Please design the front shell of a desktop robot's torso. It carries the head and both arms. Datum: x from the middle plane, y forward, z up from the floor.

- Arms: each swings about y −8.5, z 196.5, from 45° back to 135° forward. Its servo (20 × 7 × 16.6 mm) has its top at x 20.9, shaft outward, tail rearward. A plain bearing, 13.1 mm outside and 8.5 long, ends at x 30.45; the arm begins at 30.8. Three leads cross into the arm at radius 9.2, 45° below forward at rest.
- Inner frame: two ears face forward at x ±26.5, y −7.7, z 172. Each is 3.2 mm thick, and takes a 2 × 8 mm tapping screw from behind.
- Neck: a pad 9 (x) × 22 (y) at y −5, z 205.5. Two 2 mm screws hold it from below, at y 2.5 and −12.5, and the radio's lead and plug pass through a 6.2 mm hole at y −3.5.
- Front flap: 1.5 mm hinge pins at y 22.9, z 143.4, reaching in to x ±14; its ears start at ±17. It swings 116° forward and up.
- Switch: a 2 mm knob with 2 mm travel at x 0, z 149.
- Rear cover: starts at y −17. Its two hooks, at x ±8.5 to ±14.5, reach forward under the roof and catch at y −7.4, z 203.8, on a face that leans 25° forward as it rises.

The arm's servos stall at 0.165 N m each, and that bends the arm's mount. Indoor use, 60 a year.

A hollow shell with internal walls, at 60 a year, suits sintered PA12 better than a mould. The skin is 1.2 mm. The back is left open at y −17, so that the servos go in and their seats are milled from there.

Each arm bearing is pressed into a boss of 15.4 mm, which leaves 1.2 mm round the 13 mm seat. The thin side wall alone should not take the bending of a stalled arm. A 1.4 mm web at each servo's top therefore ties the boss to the roof and front, and a bulkhead joins the two webs. Raised lands grip the servo's flanks 0.1 mm tight. Seats and lands are printed with 0.3 mm of stock for machining.

The arm's leads get a curved slot 2.6 mm wide that runs 180° round the front of each boss, the arm's whole swing. The flap hangs on two 3 mm lugs with 2 mm holes, in which its pins turn freely. The switch slot is 4.6 × 2.6 mm, which leaves 0.3 mm round the knob at both ends of its travel.

The model, in CadQuery:

```python
"""Chest."""

from math import cos, radians, sin, tan
import cadquery as cq

WALL, PLATE, GAP, SNUG, LEAD = 1.2, 1.6, 0.3, 0.15, 0.3  # wall, loaded wall, running gap, play a side of a part seated in a print, lead-in
PILOT_D = 1.6
CLEAR_D = 2.3
BOSS_D = 4.4
SHORT = 6
MIDDLE = 8
TIP_ROOM = 0.7
ARC_WAY = 2.6
SERVO_TAIL, SERVO_W, SERVO_H = 15, 7, 16.6
SERVO_HEAD = 5
SHALLOW_CRADLE = 5
CRADLE_R = 2.1
CRADLE_HOLE = 10.6
SEAT_D = 15.4
SEAT_LANDS = ((-3, 10.5), (-2.1, -SHALLOW_CRADLE))  # the lands that grip a servo's flanks: along the tail, and along the shaft
TIGHT = 0.1
THRUST_PLAY = 0.05
COLLAR_SEAT = 13
LONG_COLLAR_L = 8.5
LONG_HUB_FACE = 9.9
THRUST_Z = LONG_HUB_FACE - GAP
LONG_COLLAR_END = THRUST_Z - THRUST_PLAY
SHOULDER_PITCH_RANGE = (-45, 135)
SHOULDER_X = 48.5
SHOULDER_Y = -8.5
SHOULDER_Z = 196.5
NECK_Y = -5
NECK_W = 9
NECK_L = 22
NECK_PITCH = 15
NECK_SINK = 0.5
NECK_FLOOR = 3.5
NECK_WAY_Y = 1.5
NECK_WAY_D = 6.2
FLOOR_Z, TOP_Z, FRONT_Y, BACK_Y, CHEST_R = 140, 209.5, 25, -26.6, 30
HUMP_Y, HUMP_R, WAIST_Z = -24, 14, 154
SIDE_X, SIDE_SLOPE, TORSO_R = 33, 4, 11.5
APRON_Z = 119.3
APRON_R = 36
APRON_EDGE = 3
APRON_KNUCKLE_R, APRON_COVE_R, APRON_EAR_X, APRON_SWING = 2.1, 3.7, (17, 20), 116
APRON_PIN_HOLE = 2
SADDLE_Z, SADDLE_R, SADDLE_EDGE = 206, 55, 8
SEAM_Y = -17
HOOK_X = (8.5, 14.5)
HOOK_Y = -7.4
HOOK_Z = 203.8
BARB_L = 2
BARB_SLOPE = 25
TRAY_Y = -9.3
FRAME_SCREW_X = 26.5
FRAME_SCREW_Z = 172
WEB_Z, WEB_T, CHEST_CRADLE_WALL = 188.3, 1.4, 2  # webs tie the shoulders to the chest and to each other
EAR_T = 3.2
BOARD_T = 1.6
BOARD_Y = 16.5
BOARD_Z = 166
SWITCH_AT = (0, -17)
SWITCH_TRAVEL = 2
KNOB_W = 2
YOKE_FACE = -17.7
YOKE_WAY_R = 9.2
YOKE_WAY_AT = -45
FAR = 100


def brick(xs, ys, zs):
    size = [abs(b - a) for a, b in (xs, ys, zs)]
    return cq.Workplane("XY", origin=(min(xs), min(ys), min(zs))).box(*size, centered=False)


def pair(part):
    """A part of the right side, with its mirror image on the left."""
    return part.mirror("YZ", union=True)


def tongue(plane, r, length):
    """A round end about the plane's origin, with straight sides that run along its x."""
    return (
        cq.Workplane(plane)
        .moveTo(0, -r)
        .lineTo(length, -r)
        .lineTo(length, r)
        .lineTo(0, r)
        .threePointArc((-r, 0), (0, -r))
        .close()
    )


def arc_slot(work, r, width, start, end):
    def polar(radius, angle):
        return radius * cos(radians(angle)), radius * sin(radians(angle))

    inner, outer, middle = r - width / 2, r + width / 2, (start + end) / 2
    return (
        work.moveTo(*polar(outer, start))
        .threePointArc(polar(outer, middle), polar(outer, end))
        .tangentArcPoint(polar(inner, end), relative=False)
        .threePointArc(polar(inner, middle), polar(inner, start))
        .tangentArcPoint(polar(outer, start), relative=False)
        .close()
    )


def land(xs, ys, zs, face):
    """A raised pad with lead-ins all round its face; the wall lies GAP behind it."""
    return brick(xs, ys, zs).faces(face).edges().chamfer(LEAD)


NECK_FOOT = SADDLE_Z - NECK_FLOOR


def neck_pad(z, grow=0.0):
    pad = cq.Workplane("XY", origin=(0, NECK_Y, z)).slot2D(NECK_L + 2 * grow, NECK_W + 2 * grow, 90)
    return pad.extrude(TOP_Z - z)


def side_x(z):
    return SIDE_X - (z - FLOOR_Z) * tan(radians(SIDE_SLOPE))


def torso_profile(inset, foot):
    """Side view: straight front, round chest, a hump behind the shoulders and a hollow back."""
    hump = cq.Vector(HUMP_Y, TOP_Z - HUMP_R)
    bulge, rise = BACK_Y - HUMP_Y, hump.y - WAIST_Z
    hollow_r = (bulge ** 2 + rise ** 2 - HUMP_R ** 2) / (2 * (HUMP_R + bulge))
    touch = hump + (cq.Vector(BACK_Y - hollow_r, WAIST_Z) - hump).normalized() * (HUMP_R - inset)
    front, back, top = FRONT_Y - inset, BACK_Y + inset, TOP_Z - inset
    return (
        cq.Workplane("YZ", origin=(-FAR, 0, 0))
        .moveTo(back, foot)
        .lineTo(front, foot)
        .lineTo(front, TOP_Z - CHEST_R)
        .tangentArcPoint((FRONT_Y - CHEST_R, top), relative=False)
        .lineTo(HUMP_Y, top)
        .tangentArcPoint((touch.x, touch.y), relative=False)
        .tangentArcPoint((back, WAIST_Z), relative=False)
        .close()
    )


def torso_form(inset=0.0):
    foot, top = APRON_Z - 20, TOP_Z + 5
    rear_view = [(way * (side_x(z) - inset), z) for way, z in ((1, foot - 1), (1, top), (-1, top), (-1, foot - 1))]
    sides = cq.Workplane("XZ", origin=(0, FAR, 0)).polyline(rear_view).close().extrude(2 * FAR)
    apron_plane = cq.Plane(origin=(0, FAR, APRON_Z + APRON_R), xDir=(0, 0, 1), normal=(0, -1, 0))
    apron = tongue(apron_plane, APRON_R - inset, FAR).extrude(2 * FAR)
    saddle = cq.Workplane("XZ", origin=(0, FAR, SADDLE_Z + SADDLE_R)).circle(SADDLE_R + inset).extrude(2 * FAR)

    form = torso_profile(inset, foot).extrude(2 * FAR).intersect(sides)
    form = form.faces("<X or >X").edges("not <Z").fillet(TORSO_R - inset)
    form = form.intersect(apron).faces("<Z").edges().fillet(APRON_EDGE - inset)
    form = form.cut(saddle)
    return form.faces(cq.selectors.NearestToPointSelector((0, NECK_Y, TOP_Z))).edges().fillet(SADDLE_EDGE - inset)


APRON_AXIS = (FRONT_Y - APRON_KNUCKLE_R, FLOOR_Z + APRON_COVE_R - GAP)
APRON_LUG_X = (2 * APRON_EAR_X[0] - APRON_EAR_X[1] - GAP, APRON_EAR_X[0] - GAP)
PITCH_SERVO = (SHOULDER_X + YOKE_FACE - LONG_HUB_FACE, SHOULDER_Y, SHOULDER_Z)  # the right one; its shaft points along x, its tail to the back
TRAY_FRONT = TRAY_Y + PLATE


def apron_tongue(r, length, angle, x0, x1):
    """A tongue about the apron's axis, from x0 to x1."""
    x_dir = (0, cos(radians(angle)), sin(radians(angle)))
    return tongue(cq.Plane(origin=(x0, *APRON_AXIS), xDir=x_dir, normal=(1, 0, 0)), r, length).extrude(x1 - x0)


def barb_y(z):
    """The face on which a hook catches; it slopes as the hook moves when the cover's foot swings out."""
    return HOOK_Y + (z - HOOK_Z) * tan(radians(BARB_SLOPE))


def make_room():
    low, play = HOOK_Z + SNUG, THRUST_PLAY
    catch = [(HOOK_Y - 2 * BARB_L, low), (barb_y(low) - play, low), (barb_y(TOP_Z) - play, TOP_Z), (HOOK_Y - 2 * BARB_L, TOP_Z)]
    web_x, bulkhead_y = PITCH_SERVO[0], SHOULDER_Y + SERVO_HEAD + GAP
    web = brick((web_x, web_x + WEB_T), (-FAR, FAR), (WEB_Z, TOP_Z))
    screw_boss = brick(
        (FRAME_SCREW_X - BOSS_D / 2, FAR),
        (TRAY_FRONT, TRAY_FRONT + MIDDLE),
        (FRAME_SCREW_Z - BOSS_D / 2, FRAME_SCREW_Z + BOSS_D / 2),
    )
    hook_catch = cq.Workplane("YZ", origin=(HOOK_X[0], 0, 0)).polyline(catch).close().extrude(HOOK_X[1] - HOOK_X[0])
    return (
        torso_form(WALL)
        .cut(pair(web))
        .cut(pair(screw_boss))
        .cut(pair(hook_catch))
        .cut(brick((-web_x, web_x), (bulkhead_y, bulkhead_y + WEB_T), (WEB_Z, TOP_Z)))
        .cut(neck_pad(NECK_FOOT, WALL))
        .cut(pair(apron_tongue(APRON_KNUCKLE_R, FAR, 0, *APRON_LUG_X)))
    )


def add_shoulders(chest):
    (start, tail), zs = SEAT_LANDS
    half = SERVO_W / 2 + GAP + CHEST_CRADLE_WALL

    # its cradle is open to the back, and is milled from there
    cradle = brick((zs[1], WEB_T + GAP), (-tail - GAP, SERVO_HEAD + GAP), (-half, half)).translate(PITCH_SERVO)

    # the collar's seat, with the boss round it; the collar's end stands proud
    mouth, floor = THRUST_Z - GAP, LONG_COLLAR_END - LONG_COLLAR_L
    boss = cq.Workplane("YZ", origin=PITCH_SERVO).circle(SEAT_D / 2).extrude(mouth)
    bore = (
        cq.Workplane("XY", origin=PITCH_SERVO)
        .polyline([
            (0, 0),
            (0, CRADLE_HOLE / 2),
            (floor, CRADLE_HOLE / 2),
            (floor, COLLAR_SEAT / 2),
            (mouth - LEAD, COLLAR_SEAT / 2),
            (mouth, COLLAR_SEAT / 2 + LEAD),
            (mouth, 0),
        ])
        .close()
        .revolve(360, (0, 0, 0), (1, 0, 0))
    )

    # the servo is pressed in between lands until its top and its head stop
    room = brick(
        (-SERVO_H - GAP, GAP),
        (-SERVO_TAIL - GAP, SERVO_HEAD + GAP),
        (-SERVO_W / 2 - GAP, SERVO_W / 2 + GAP),
    ).translate(PITCH_SERVO)
    narrow = (CRADLE_R - SERVO_W / 2, SERVO_W / 2 - CRADLE_R)
    grip, thick = (SERVO_W - TIGHT) / 2, GAP + SNUG
    lands = [
        land(zs, (-tail, -start), (grip, grip + thick), "<Z"),
        land(zs, (-tail, -start), (-grip - thick, -grip), ">Z"),
        land((0, thick), (-tail, -CRADLE_HOLE / 2 - GAP), narrow, "<X"),
        land(zs, (SERVO_HEAD, SERVO_HEAD + thick), narrow, "<Y"),
    ]

    chest = chest.union(pair(cradle)).union(pair(boss)).cut(pair(bore)).cut(pair(room))
    for pad in lands:
        chest = chest.union(pair(pad.translate(PITCH_SERVO)))

    # for the arm's leads
    way_x = PITCH_SERVO[0] + WEB_T
    way = arc_slot(
        cq.Workplane("YZ", origin=(way_x, SHOULDER_Y, SHOULDER_Z)),
        YOKE_WAY_R,
        ARC_WAY,
        *(YOKE_WAY_AT + end for end in SHOULDER_PITCH_RANGE),
    ).extrude(FAR - way_x)
    return chest.cut(pair(way))


def make_chest():
    chest = torso_form().intersect(brick((-FAR, FAR), (SEAM_Y, FAR), (0, 3 * FAR))).cut(make_room())

    lip_r = APRON_COVE_R - GAP
    lip = brick((-FAR, FAR), (-FAR, APRON_AXIS[0] + lip_r), (FLOOR_Z, 3 * FAR))
    chest = chest.intersect(lip.edges(">Y and <Z").fillet(lip_r))  # the apron's cove turns round this edge

    for swing in (0, APRON_SWING):
        notch = apron_tongue(APRON_KNUCKLE_R + GAP, 2 * APRON_COVE_R, swing - 90, APRON_LUG_X[1], APRON_EAR_X[1] + GAP)
        chest = chest.cut(pair(notch))
    pin_hole = (
        cq.Workplane("YZ", origin=(APRON_LUG_X[0], *APRON_AXIS))
        .circle(APRON_PIN_HOLE / 2)
        .extrude(APRON_LUG_X[1] - APRON_LUG_X[0])
    )
    chest = chest.cut(pair(pin_hole))

    chest = add_shoulders(chest)

    half = (KNOB_W + SWITCH_TRAVEL) / 2 + GAP
    switch_x, switch_z = SWITCH_AT[0], BOARD_Z + SWITCH_AT[1]
    switch_way = brick(
        (switch_x - half, switch_x + half),
        (BOARD_Y + BOARD_T, FAR),
        (switch_z - KNOB_W / 2 - GAP, switch_z + KNOB_W / 2 + GAP),
    ).edges("|Y").fillet(GAP)
    chest = chest.cut(switch_way)

    neck_way = (
        cq.Workplane("XY", origin=(0, NECK_Y + NECK_WAY_Y, NECK_FOOT))
        .circle(NECK_WAY_D / 2)
        .extrude(TOP_Z - NECK_FOOT)
    )
    neck_screws = (
        cq.Workplane("XY", origin=(0, NECK_Y, NECK_FOOT))
        .pushPoints([(0, -NECK_PITCH / 2), (0, NECK_PITCH / 2)])
        .circle(CLEAR_D / 2)
        .extrude(SHORT)
    )
    chest = chest.cut(neck_pad(SADDLE_Z - NECK_SINK, SNUG)).cut(neck_way).cut(neck_screws)

    frame_screw = (
        cq.Workplane("XZ", origin=(FRAME_SCREW_X, TRAY_FRONT - EAR_T, FRAME_SCREW_Z))
        .circle(PILOT_D / 2)
        .extrude(-MIDDLE - TIP_ROOM)
    )
    return chest.cut(pair(frame_screw))


result = make_chest()
```
